The foot carries a robot arm on a steel plate and lets its supply cable in. Heights run from the plate. Angles run clockwise from above.

- Plate: M8 threads on a 176 mm circle at 45°, 135°, 225° and 315°. Two 8 mm dowels stand 10 mm out at 0° and 180° on a 170 mm circle.
- First joint: a 137.98 mm spigot with an O-ring, its end face seated at 92. Its sixteen M4 radial threads lie at 99.6, at 15.25°, 33.75° and then every 22.5°. The 152 mm body turning above starts at 107.
- A rubber band 10.4 mm wide covers those screws and must stay in place.
- Cable socket: M20 × 1.5, axis at 38, facing 270°, with a 26 mm sealing flange. The plug's nut is 28 mm across. Wires run on up the middle.
- Loads: 433 N m tilting or twisting.
- Painted workshop equipment; 300 a year.

The foot is a hollow cone with two accurate ends, so it is sand-cast in A356 round a core and machined only where something seats. At 300 a year a pattern pays and a die doesn't.

It widens from 152 mm at the joint to 200 mm at the plate. Tilting about that edge, 433 N m loads the farthest M8 screw by about 1.5 kN at worst. Four pockets let the screw heads sit on 14 mm of metal inside the 200 mm outline.

One dowel gets a round hole and the other a radial slot, so small errors in their spacing don't jam the foot.

The top is bored 138 mm, 14 mm deep, with countersunk radial holes under a groove for the band. The socket's 32 mm spot face is sunk to 83 mm from the axis. There it cleans up fully on the sloping wall and leaves 2 mm round the plug's nut.

CAD program (FreeCAD, mm):

```python
"""Foot. Its sole is z = 0. Angles run anticlockwise from above, so the cable socket's 270° is 90° here.
Only the joint's radial screws are set out looking down into their socket, and so run clockwise as in the brief."""

import math
import FreeCAD as App
import Part
from FreeCAD import Vector

SHOULDER_HEIGHT = 197  # J2 above the foot's sole
SEAM = 1
SLIP_FIT = 0.04
LEAD_IN = 0.5
PIN_SLOT = 2
CLOCKING = 4  # one screw of each socket stands off its pitch, so that two modules join one way only
CLEAR = {2: 2.4, 2.5: 2.9, 3: 3.4, 4: 4.5, 5: 5.5, 6: 6.6, 8: 9, 12: 13.5, 16: 17.5}
SUNK_HEAD, SUNK_UNDER = 2.24, 0.1  # times the thread, ISO 10642; how far such a head lies under a round face

# The large joint
LARGE_D = 152  # across the seams
LARGE_HEIGHT = 90  # from the output face to the branch's axis
LARGE_SOCKET = (138, 14)  # bore, depth
LARGE_BAND = (1.1, 10.6, 0.7)  # land, width, depth
LARGE_SOCKET_SCREWS = (16, 4)  # count, thread

FOOT_HEIGHT = SHOULDER_HEIGHT - LARGE_HEIGHT - SEAM
FOOT_D, FOOT_RIM, FOOT_WAIST, FOOT_BLEND = 200, 10, (157, 70), 60  # the waist's diameter and height, and its radius
FOOT_BORE, FOOT_SEAT, SPOT_FACE = 146, 14, 1.5
FOOT_SCREWS = (4, 8, 176, 45)  # count, thread, circle, start
FOOT_DOWEL, FOOT_DOWEL_CIRCLE, FOOT_DOWEL_DEPTH = 8, 170, 11
FOOT_PLUG_HEIGHT, FOOT_PLUG_FACE, FOOT_PLUG_THREAD = 38, 83, 20
FOOT_PLUG_RECESS = 32  # the spot face on which the socket seals, with room for the plug's coupling nut
UP, DOWN = Vector(0, 0, 1), Vector(0, 0, -1)


def polar(radius, angle, z=0):
    return Vector(radius * math.cos(math.radians(angle)), radius * math.sin(math.radians(angle)), z)


def rounding(before, corner, after, radius):
    """Start, middle and end of the arc that rounds a corner."""
    a, b = (before - corner).normalize(), (after - corner).normalize()
    half = a.getAngle(b) / 2
    reach = radius / math.tan(half)
    middle = (a + b).normalize() * (radius / math.sin(half) - radius)
    return corner + a * reach, corner + middle, corner + b * reach


def section(corners):
    """Points of a turned section, from corners (diameter, z)."""
    return [Vector(d / 2, 0, z) for d, z in corners]


def turned(corners, base=Vector(), direction=UP):
    """A solid of revolution about an axis through base."""
    points = section(corners)
    solid = Part.Face(Part.makePolygon(points + points[:1])).revolve(Vector(), UP, 360)
    solid.Placement = App.Placement(base, App.Rotation(UP, direction))
    return solid


def foot_pocket():
    """The room over one screw, on the x axis."""
    x, z = FOOT_SCREWS[2] / 2, FOOT_SEAT + SPOT_FACE
    p = [Vector(x + u, v, z) for u, v in [(-8.6, -6.5), (30, -26), (30, 26), (-8.6, 6.5)]]
    first = rounding(p[3], p[0], p[1], 8)
    last = rounding(p[2], p[3], p[0], 8)
    profile = Part.Wire(Part.makePolygon([first[2], p[1], p[2], last[0]]).Edges + [
        Part.Arc(*last).toShape(),
        Part.LineSegment(last[2], first[0]).toShape(),
        Part.Arc(*first).toShape(),
    ])
    top = profile.makeOffset2D(FOOT_HEIGHT * math.tan(math.radians(1.1)), join=2).Wires[0]
    return Part.makeLoft([profile, top.translated(Vector(0, 0, FOOT_HEIGHT))], True)


def foot_blank():
    """The foot before its socket and holes are cut."""
    bore, depth = LARGE_SOCKET
    rim, waist, neck = section([(FOOT_D - 0.7, FOOT_RIM), FOOT_WAIST, (LARGE_D + 0.8, FOOT_HEIGHT - 14)])
    blend = rounding(rim, waist, neck, FOOT_BLEND)
    # The cored wall, from the top down
    inside = section([(bore - 10, FOOT_HEIGHT), (bore - 8, FOOT_HEIGHT - depth - 8), (FOOT_BORE - 5, 40), (FOOT_BORE, 0)])
    top, sole = section([(LARGE_D, FOOT_HEIGHT), (FOOT_D, 0)])
    outline = Part.makePolygon([blend[2], neck, top, *inside, sole, rim, blend[0]])
    profile = Part.Wire(outline.Edges + [Part.Arc(*blend).toShape()])
    blank = Part.Face(profile).revolve(Vector(), UP, 360)
    pocket = foot_pocket()
    count, start = FOOT_SCREWS[0], FOOT_SCREWS[3]
    return blank.cut([pocket.rotated(Vector(), UP, start + 360 * k / count) for k in range(count)])


def socket_angles():
    count = LARGE_SOCKET_SCREWS[0]
    return [(k + 0.5) * 360 / count + (CLOCKING if k == 0 else 0) for k in range(count)]


def socket_holes():
    """Countersunk holes under the band."""
    land, width, groove = LARGE_BAND
    m, floor = LARGE_SOCKET_SCREWS[1], LARGE_D / 2 - groove - SUNK_UNDER
    d, sink, depth = m + 0.2, SUNK_HEAD * m, floor - LARGE_SOCKET[0] / 2 + 0.5
    corners = [(0, 1), (sink + 2, 1), (sink, 0), (d, (d - sink) / 2), (d, -depth), (0, -depth)]
    level = FOOT_HEIGHT - land - width / 2
    return [turned(corners, polar(floor, -a, level), polar(1, -a)) for a in socket_angles()]


def socket_room():
    """The socket's bore and the band's groove."""
    bore, depth = LARGE_SOCKET
    land, width, groove = LARGE_BAND
    mouth = Vector(0, 0, FOOT_HEIGHT)
    inner, outer = LARGE_D - 2 * groove, LARGE_D + 44
    return [
        turned([(0, -1), (bore + 2 * LEAD_IN + 2, -1), (bore, LEAD_IN), (bore, depth), (0, depth)], mouth, DOWN),
        turned([(inner, land), (outer, land), (outer, land + width), (inner, land + width)], mouth, DOWN),
    ]


def foot_holes():
    count, thread, circle, start = FOOT_SCREWS
    d, depth = CLEAR[thread], FOOT_SEAT + SPOT_FACE
    corners = [(0, 20), (16, 20), (16, -SPOT_FACE), (d, -SPOT_FACE), (d, -depth), (0, -depth)]
    screws = [turned(corners, polar(circle / 2, start + 360 * k / count, depth)) for k in range(count)]

    d, depth = FOOT_DOWEL, FOOT_DOWEL_DEPTH
    core = d - 0.2  # that the drill leaves for the reamer
    dowel = turned([(0, 0), (d, 0), (d, depth), (core, depth), (core, depth + 1), (0, depth + 1 + 0.18 * core)],
                   Vector(FOOT_DOWEL_CIRCLE / 2, 0, 0))

    # A tapped hole is drawn at the thread's outside
    d, recess = FOOT_PLUG_THREAD, FOOT_PLUG_RECESS
    plug = turned([(0, 14), (recess, 14), (recess, -1), (d, -1), (d, -18), (0, -18)],
                  Vector(0, FOOT_PLUG_FACE + 1, FOOT_PLUG_HEIGHT), Vector(0, 1, 0))
    return [*screws, dowel, plug]


def pin_slot():
    """A slot along x in the sole."""
    x, half, r = -FOOT_DOWEL_CIRCLE / 2, PIN_SLOT / 2, (FOOT_DOWEL + SLIP_FIT) / 2
    a, b = Vector(x - half, -r, 0), Vector(x + half, -r, 0)
    c, d = Vector(x + half, r, 0), Vector(x - half, r, 0)
    profile = Part.Wire([
        Part.LineSegment(a, b).toShape(),
        Part.Arc(b, Vector(x + half + r, 0, 0), c).toShape(),
        Part.LineSegment(c, d).toShape(),
        Part.Arc(d, Vector(x - half - r, 0, 0), a).toShape(),
    ])
    return Part.Face(profile).extrude(Vector(0, 0, FOOT_DOWEL_DEPTH))


foot = foot_blank()
for room in socket_room():
    foot = foot.cut(room)
foot = foot.cut(socket_holes())
foot = foot.cut(foot_holes())
foot = foot.cut(pin_slot())

result = foot
Part.show(result)
```
